Mains and stop-circuit cables enter a take-out robot through this sealed box, which sits on a sheet panel with M5 clearance holes at ±90 and ±73 mm. From the middle of that mounting face, with x to the right, y up and z outward, a flat lid has its outer face at z = 92 mm; lid and pressed gasket take 4 mm, and it carries upright sockets 80 and 113 mm long at x = −62 and 52, whose bodies reach 12 mm behind that face. A 54 mm conduit passes through top and bottom on the axis x = −52, z = 46, in sealing sleeves that want a 60 mm bore and a flat 68 mm across; 230 V inside calls for an M5 earth point, the hall has oil mist, and 300 boxes are made each year.

Sealed corners, screw posts and an earth boss come in one piece from a casting, while a folded box would need its corners welded tight. Sand casting in A356 suits 300 a year.

The tub is 200 × 166 × 88 mm with 6 mm walls. That leaves 154 mm inside for the 113 mm socket and its wires. Inside and outside taper the same way, by 1.2°, so the walls keep their thickness. The rim has 2 mm of stock and is milled flat for the gasket.

A post in each corner takes M5 threads from both ends: the panel's screws from behind, the lid's from the front. All eight stay outside the sealed room.

The conduit's bores are 60 mm, with spot faces 68 mm across, because a sleeve won't seal on a drafted, rough wall. The earth boss rises to 16 mm above the back, so its 10.8 mm of thread doesn't break through.

The part in CadQuery (millimetres):

```python
"""Upper junction box. The mains pass through it, so it is earthed."""

import math
import cadquery as cq

LEAD_IN = 0.5
GASKET = 2
CAST_DRAFT = 1.2
EARTH_LUG = (10, 20, 0.8)
UPRIGHT_SHEET = 3
JUNCTION = (200, 166, 92)
JUNCTION_CORNER = 8
JUNCTION_SHEET = 2
JUNCTION_RIM, JUNCTION_POST = JUNCTION[2] - JUNCTION_SHEET - GASKET, (90, 73, 9)  # post: its screw's place, and its reach beyond that
JUNCTION_WALL, JUNCTION_STOCK, JUNCTION_BOSS, SPOT_FACE = 6, 2, (20, -50, 14, 16), 2  # boss: x, y, across, top
RISER_X = -52
RISER_HOLE = 60
RISER_FACE = 68
PITCH = {3: 0.5, 4: 0.7, 5: 0.8, 6: 1, 8: 1.25, 10: 1.5, 12: 1.75, 16: 2}
DRILL_POINT = 140


def thread(places, m, length, grip):
    """Threads from each place inward, two pitches past the tips of the screws."""
    pitch = PITCH[m]
    depth = length - grip + 2 * pitch
    core = math.ceil((m - pitch) * 10 - 1e-6) / 10
    drilled = depth + 2 * pitch
    tip = drilled + core / 2 / math.tan(math.radians(DRILL_POINT / 2))
    tool = (
        cq.Workplane("XZ")
        .polyline([(0, 0), (m / 2, 0), (m / 2, -depth), (core / 2, -depth), (core / 2, -drilled), (0, -tip)])
        .close()
        .revolve(360, (0, 0, 0), (0, 1, 0))
        .val()
    )
    return places.eachpoint(lambda loc: tool.moved(loc), True)


def draft_at(z):
    """How far the draft has brought the walls in at this height."""
    return (JUNCTION_RIM + JUNCTION_STOCK - z) * math.tan(math.radians(CAST_DRAFT))


def junction_face(z):
    inset = draft_at(z)
    return (
        cq.Sketch()
        .rect(JUNCTION[0] - 2 * inset, JUNCTION[1] - 2 * inset)
        .vertices()
        .fillet(JUNCTION_CORNER - inset)
        .reset()
        .moved(cq.Location((0, 0, z)))
    )


def junction_room_face(z):
    """With a post in each corner for the screws."""
    inset = draft_at(z)
    wide, high = (size / 2 - JUNCTION_WALL - inset for size in JUNCTION[:2])
    x, y = (place - JUNCTION_POST[2] - inset for place in JUNCTION_POST[:2])
    upper = [(wide, y), (x, y), (x, high), (-x, high), (-x, y), (-wide, y)]
    lower = [(-u, -v) for u, v in upper]
    return (
        cq.Sketch()
        .polygon(upper + lower + upper[:1])
        .vertices("<X or >X or <Y or >Y")
        .fillet(5.5 - inset)
        .reset()
        .vertices(cq.selectors.BoxSelector((-x - 1, -y - 1, -1), (x + 1, y + 1, 1)))
        .fillet(7 + inset)
        .reset()
        .moved(cq.Location((0, 0, z)))
    )


def junction_outside():
    """It parts at the rim."""
    return cq.Workplane("XY").placeSketch(junction_face(0), junction_face(JUNCTION_RIM)).loft(ruled=True)


def junction_room():
    """The core, with a hollow for the earth boss."""
    rim, (x, y, d, top) = JUNCTION_RIM + JUNCTION_STOCK, JUNCTION_BOSS
    boss = cq.Solid.makeCone(d / 2 + 2, d / 2, top - JUNCTION_WALL, cq.Vector(x, y, JUNCTION_WALL))
    return (
        cq.Workplane("XY")
        .placeSketch(junction_room_face(JUNCTION_WALL), junction_room_face(rim))
        .loft(ruled=True)
        .cut(cq.Workplane(obj=boss))
        .faces("<Z")
        .edges()
        .fillet(3)
    )


def riser_holes():
    """The riser runs through its top and bottom."""
    face = JUNCTION[1] / 2 - SPOT_FACE
    end = face - (JUNCTION[1] / 2 - JUNCTION_POST[1] + JUNCTION_POST[2])
    r = RISER_HOLE / 2
    return (
        cq.Workplane("XY", origin=(RISER_X, 0, JUNCTION[2] / 2))
        .polyline([
            (0, end),
            (r, end),
            (r, face - LEAD_IN),
            (r + LEAD_IN, face),
            (RISER_FACE / 2, face),
            (RISER_FACE / 2, face + SPOT_FACE),
            (0, face + SPOT_FACE),
        ])
        .close()
        .revolve(360, (0, 0, 0), (0, 1, 0))
        .mirror("XZ", union=True)
    )


post_grid = (2 * JUNCTION_POST[0], 2 * JUNCTION_POST[1], 2, 2)
underside = cq.Workplane(cq.Plane((0, 0, 0), (1, 0, 0), (0, 0, -1)))
rim_plane = cq.Workplane("XY", origin=(0, 0, JUNCTION_RIM))
boss_plane = cq.Workplane("XY", origin=(0, 0, JUNCTION_BOSS[3]))

box = (
    junction_outside()
    .cut(junction_room())
    .cut(riser_holes())
    .cut(thread(underside.rarray(*post_grid), 5, 12, UPRIGHT_SHEET))  # junction screws
    .cut(thread(rim_plane.rarray(*post_grid), 5, 12, JUNCTION_SHEET + GASKET))  # junction lid screws
    .cut(thread(boss_plane.pushPoints([JUNCTION_BOSS[:2]]), 5, 10, EARTH_LUG[2]))  # earth screw
)

result = box
```
